The turning output of a robot's wrist joint, which carries the hand. z = 0 is its outer face, z into the joint.

- Hand: a plastic bracket centres on a diameter of 57 mm. Six M3 screws at 21.5 mm radius (0°, 60° and so on) hold it, and two 3 mm dowels at 24.5 mm radius (30° and 150°) set its angle.
- Bearing: two coned acetal rings run on a collar, 57 mm at the root and 60.6 mm at the rim, 3 mm thick at the root, with 20° flanks and its middle at z = 10.2 mm.
- Gear: its output ring, 48.96 mm across, seats at z = 10 mm and has six M3 threads at 17 mm radius.
- The rotor's ball bearing, 15 x 24 x 5 mm, ends at z = 10 mm and may float 0.4 mm outward.
- A cable tube, 8 mm at its end and 10 mm beyond, stands at z = 4.1 mm.
- Torque 3.5 N m, 7 at peak; tilting 3.5 N m.
- Quantity: 100 a year.

Nearly every face here must run true to one axis, so this is a turned part. I use aluminium 6061-T6 and hard-anodise it, which gives the collar a smooth, hard face against the acetal.

A 10 mm plate forms the body. Behind it a rim reaches to z = 14 mm, and its 49 mm room centres the gear ring. The bearing's seat is 5.4 mm deep, so the outer ring has its 0.4 mm of float before it meets the shoulder. A step further in carries the cable tube, in a bore of 8.2 mm that leaves room for adhesive.

Six M3 threads for the hand go through the plate. The gear's screws sit between them at 30°, with their heads sunk 3.3 mm so that the bracket lies flat. At the 7 N m peak they share 69 N each.

The dowel holes are 5 mm deep, reamed for a tight fit, with a pilot 1 mm deeper as room for the reamer. They keep 3 mm of metal to the nearest sunk head.

CAD program (CadQuery, mm):

```python
"""Small hub."""

import math
import cadquery as cq

CLEAR = {2.5: 2.9, 3: 3.4, 4: 4.5, 5: 5.5}  # clearance holes
COUNTERBORE = {3: 6, 4: 7.5}
LEAD_IN, REAMED = 0.4, 0.2  # a chamfer; what a reamer takes
OUTPUT_SCREWS = 6
DOWEL_TIGHT = 0.02
FLANK = 20
ELASTIC_BOND = 0.2
SLIP = 0.01
END_FLOAT = 0.4

screw = 3
hub_d, hub_plate, hub_length, hub_room = 57, 10, 14, 49
collar_d, collar_from, collar = 60.6, 8.7, 3
cup_screw_r, cup_holes, output_r = 17, (6, 30), 21.5
dowel_d, hub_r, hub_holes, hub_depth = 3, 24.5, (30, 150), 5
bearing = (15, 24, 5)
tube_end = 8


def polar(r, angle):
    return r * math.cos(math.radians(angle)), r * math.sin(math.radians(angle))


def circle_of(r, count, first=0):
    return [polar(r, first + 360 * k / count) for k in range(count)]


def chamfered(points):
    """The (radius, z) corners of a turned piece, from (diameter, z) corners; a third number chamfers that corner."""
    out = []
    for before, (d, z, *cut), after in zip(points[-1:] + points[:-1], points, points[1:] + points[:1]):
        here = cq.Vector(d / 2, z)
        out += [here + (cq.Vector(p[0] / 2, p[1]) - here).normalized() * cut[0] for p in (before, after)] if cut else [here]
    return [(p.x, p.y) for p in out]


def holes(points, d, depth):
    """Round holes up from the XY plane, to be taken from a piece."""
    return cq.Workplane("XY").pushPoints(points).circle(d / 2).extrude(depth)


hub_dowels = [polar(hub_r, a) for a in hub_holes]
cup_points = circle_of(cup_screw_r, *cup_holes)

bearing_from = hub_plate - bearing[2]
collar_middle = collar_from + collar / 2
rim = collar / 2 - (collar_d - hub_d) / 2 * math.tan(math.radians(FLANK))  # half the thickness of the coned collar at its rim
tube_shoulder = bearing_from - END_FLOAT - 0.5
bed = tube_end + ELASTIC_BOND
seat, floor, relief = bearing[1] + SLIP, bearing_from - END_FLOAT, bearing[1] - 4

hub_profile = [
    (hub_d, 0, LEAD_IN),
    (hub_d, collar_from),
    (collar_d, collar_middle - rim),
    (collar_d, collar_middle + rim),
    (hub_d, collar_from + collar),
    (hub_d, hub_length, LEAD_IN),
    (hub_room, hub_length, LEAD_IN),
    (hub_room, hub_plate),
    (seat, hub_plate, LEAD_IN),
    (seat, floor),
    (relief, floor),
    (relief, tube_shoulder),
    (bed, tube_shoulder),
    (bed, 0),
]

result = (
    cq.Workplane("XZ")
    .polyline(chamfered(hub_profile))
    .close()
    .revolve(360, (0, 0), (0, 1))
    .cut(holes(circle_of(output_r, OUTPUT_SCREWS), screw, hub_plate))
    .cut(holes(cup_points, CLEAR[screw], hub_plate))
    .cut(holes(cup_points, COUNTERBORE[screw], screw + 0.3))
    .cut(holes(hub_dowels, dowel_d - DOWEL_TIGHT, hub_depth))
    .cut(holes(hub_dowels, dowel_d - REAMED, hub_depth + 1))  # room for the reamer
)
```
